Design the cap for a 10 L pesticide tank on a drone. It is opened many times a day with wet gloves, at about 3 N·m.

Heights are from the neck's rim. The neck is 90 mm in the bore and threaded M100 × 4 outside, from the rim to 12 mm below. A strap ring round the neck has its top 17.5 mm below the rim. A foam gasket, 100.6 × 86 mm and 3 mm thick, must be squeezed to 2 mm and stay in the cap when it is off.

In the centre the cap carries a vent valve: flange 10 × 1.2 mm, body 5 mm across and 9 mm long, pointing into the tank. A button with a 12 mm stem, 3 mm long, is welded in above it and must press on its flange. Under the button's head the strap's eye turns freely; it is 17.6 mm in the bore and 2.4 mm thick.

2,000 a year.

Polypropylene stands the chemicals and welds to a button of its own kind. At this volume I mould the cap plain and cut the thread on a lathe, which saves an unscrewing core.

Closed at 3 N·m, the roof's inside lies 2 mm above the rim, which squeezes the gasket to that; the foam's own push sets it, not a stop. Next to the roof the thread gives way to a relief of 100.2 mm, 6 mm high. The 100.6 mm gasket sits there behind the thread's crests and can't drop out. Below it, 8 mm of thread engages, two full turns. The skirt ends 17 mm below the rim, just clear of the ring.

For gloves the outside is 109 mm with twelve shallow flutes. They leave about 2.5 mm of wall, the same as the roof outside its 0.8 mm recesses.

A central boss, 17 mm across and 3 mm high, carries the strap's eye with room to turn. Its 12 mm bore is 4 mm deep: the 3 mm stem leaves 1 mm for the 1.2 mm flange, which is therefore nipped. A 5.3 mm hole lets the valve through.

CAD program (CadQuery, mm):

```python
"""Filler cap, closed on its neck, whose rim is at z = 30."""

import math
import cadquery as cq

DRAFT = 1
NECK_D = 100
CAP_D, CAP_SKIRT, CAP_WALL, CAP_FLUTES = 109, 13, 2.5, 12
CAP_THREAD, CAP_RELIEF, CAP_RELIEF_D = 17, (26, 32), 100.2
VENT_D, VENT_BOSS_D, VENT_BOSS_H = 30, 17, 3
VENT_STEM_D = 12
VENT_SEAT = 4
VALVE_D = 5


def tan(a):
    return math.tan(math.radians(a))


CAP_TOP = CAP_RELIEF[1] + CAP_WALL


def boss(at, d, z0, z1, lean=DRAFT):
    """A round boss or a core pin, d across at z0."""
    height = abs(z1 - z0)
    return cq.Solid.makeCone(d / 2, d / 2 - height * tan(lean), height, cq.Vector(*at, z0), cq.Vector(0, 0, z1 - z0))


def spun(profile):
    """A turned shape from (radius, height) corners."""
    return cq.Workplane("XZ").polyline(profile).close().revolve(360, (0, 0, 0), (0, 1, 0))


def cap_hollow():
    """The M100 x 4 thread, and its relief, which keeps the gasket"""
    r, relief = NECK_D / 2, CAP_RELIEF_D / 2
    bore = [(r, CAP_THREAD), (r, CAP_RELIEF[0]), (relief, CAP_RELIEF[0]), (relief, CAP_RELIEF[1])]
    return spun([(0, CAP_SKIRT), (r + 0.8, CAP_SKIRT), (r + 0.6, CAP_THREAD), *bore, (0, CAP_RELIEF[1])])


def make_filler_cap():
    """Its thread is cut on the lathe, in place of an unscrewing core"""
    cap = spun([(0, CAP_SKIRT), (CAP_D / 2, CAP_SKIRT), (CAP_D / 2 - 0.4, CAP_TOP - 2), (CAP_D / 2 - 2.4, CAP_TOP), (0, CAP_TOP)])
    cap = cap.cut(cap_hollow())

    flute = boss((0, 0), 40, CAP_SKIRT + 3, CAP_TOP + 1, -DRAFT)
    cap = cap.cut(
        cq.Workplane("XY")
        .polarArray(CAP_D / 2 + 18.5, 15, 360, CAP_FLUTES)
        .eachpoint(lambda loc: flute.moved(loc))
    )

    top = cq.Workplane("XY", origin=(0, 0, CAP_TOP))
    panels = cq.Sketch().circle(CAP_D / 2 - 10).circle(VENT_D / 2 + 4, mode="s")
    for angle in (45, 135):
        panels = panels.rect(CAP_D, 6, angle=angle, mode="s")
    cap = cap.cut(top.placeSketch(panels).extrude(-0.8))

    cap = cap.union(top.circle(VENT_BOSS_D / 2).extrude(VENT_BOSS_H))
    for d, z in ((VENT_STEM_D, CAP_TOP + VENT_BOSS_H - VENT_SEAT), (VALVE_D + 0.4, CAP_RELIEF[1])):
        cap = cap.cut(cq.Workplane(obj=boss((0, 0), d, CAP_TOP + VENT_BOSS_H, z, 0.6)))
    return cap


result = make_filler_cap()
```
